This is the outer skin of the treatment unit's column. A steel tube inside takes the arm's load; the skin only covers, resists knocks from beds and gets wiped daily. The unit tips easily, so keep it light.

Datum: the front face's lower edge, at mid-width. Inside the bottom sits a 4 mm aluminium foot plate, 173.6 wide and 96.4 deep, with 14.8 mm front corners. A 2 mm aluminium cap, 176 wide, lies on top with its underside at 542 mm. Above 437 mm the front is a separate sloping panel that leans back 32 mm in 107 and has 24 mm side legs. These three become one piece with your part. The back must open for service: its flat cover has M4 screws 73 mm each side of centre, at heights of 30, 270 and 510. We build 200 a year.

Low weight and no structural load point to thin aluminium. In 1.2 mm 5052 the shell weighs about 0.6 kg; the same in steel would be 1.8 kg, high up. 5052 bends and welds well.

It is one laser-cut blank. The front corners are rolled to a 16 mm outside radius, which fits round the foot plate and has no edge to catch a bed. At the back, 24 mm returns are bent inward. They stiffen the free edges, leave a 128 mm opening for hands, and carry the cover. Six 5.4 mm holes take pressed-in M4 nuts, because 1.2 mm is too thin to tap. Each nut's centre is 9 mm from the return's edge.

The shell is 542 mm high, up to the cap. At the top front it is notched for the sloping panel, with the notch's lower edge cut at half the lean angle so that both edges meet evenly for welding. The seams are ground flush before coating.

CAD program (FreeCAD, mm):

```python
"""Column shell. x = 0 is the front. The fascia is welded into the notch at the top, and the seams are ground flush."""

import math
import FreeCAD as App
import Part
from FreeCAD import Vector

SKIN = 1.2
SHEET = 2
PLATE = 6
CLINCH = {3: (4.2, 6.3, 1.5), 4: (5.4, 7.9, 2), 6: (8.7, 11, 4)}  # shank, body, height
BASE_H = 150
BASE_Z = 95
LID_Z = BASE_Z + BASE_H
HEIGHT = 700
TOP_Z = BASE_Z - PLATE + HEIGHT
COLUMN_D = 100
COLUMN_W = 176
COLUMN_R = 16
COLUMN_H = TOP_Z - LID_Z
FASCIA_RISE, FASCIA_BACK, FASCIA_LEG = 107, 32, 24
LEAN = math.degrees(math.atan2(FASCIA_BACK, FASCIA_RISE))
RETURN_W = 24
RETURN_R = 2
COVER_SCREWS = [(73 * i, 30 + 240 * k) for i in (-1, 1) for k in range(3)]

FASCIA = App.Placement(Vector(0, 0, COLUMN_H - FASCIA_RISE), App.Rotation(Vector(0, 1, 0), LEAN))
COLUMN_BACK, COLUMN_SIDE = COLUMN_D - SKIN, COLUMN_W / 2


def column_block(inset):
    """The column as a solid block with rounded upright edges, its sides moved in by inset."""
    height = COLUMN_H - SHEET
    block = Part.makeBox(COLUMN_BACK - 2 * inset, COLUMN_W - 2 * inset, height, Vector(inset, inset - COLUMN_SIDE, 0))
    upright = [e for e in block.Edges if abs(e.CenterOfMass.z - height / 2) < 1e-3]
    front = [e for e in upright if e.CenterOfMass.x < COLUMN_BACK / 2]
    block = block.makeFillet(COLUMN_R - inset, front)
    upright = [e for e in block.Edges if abs(e.CenterOfMass.z - height / 2) < 1e-3]
    back = [e for e in upright if e.CenterOfMass.x > COLUMN_BACK / 2]
    return block.makeFillet(RETURN_R + SKIN - inset, back)


# bent sheet, open at the back between the returns
part = column_block(0).cut(column_block(SKIN))
opening = COLUMN_W - 2 * RETURN_W
part = part.cut(Part.makeBox(3 * SKIN, opening, COLUMN_H, Vector(COLUMN_BACK - 2 * SKIN, -opening / 2, 0)))

# notch for the fascia
crease, mitre = COLUMN_H - FASCIA_RISE, math.tan(math.radians(LEAN / 2))
low = FASCIA.multVec(Vector(FASCIA_LEG, 0, FASCIA_LEG * mitre))
high = FASCIA.multVec(Vector(FASCIA_LEG, 0, 2 * FASCIA_RISE))
side_view = [(-10, crease + 10 * mitre), (low.x, low.z), (high.x, high.z), (-10, high.z)]
points = [Vector(x, -COLUMN_W, z) for x, z in side_view]
notch = Part.Face(Part.makePolygon(points + points[:1])).extrude(Vector(0, 2 * COLUMN_W, 0))
part = part.cut(notch)

# clinch holes for the cover screws
for y, z in COVER_SCREWS:
    part = part.cut(Part.makeCylinder(CLINCH[4][0] / 2, 3 * SKIN, Vector(COLUMN_BACK - 2 * SKIN, y, z), Vector(1, 0, 0)))

result = part
Part.show(result)
```
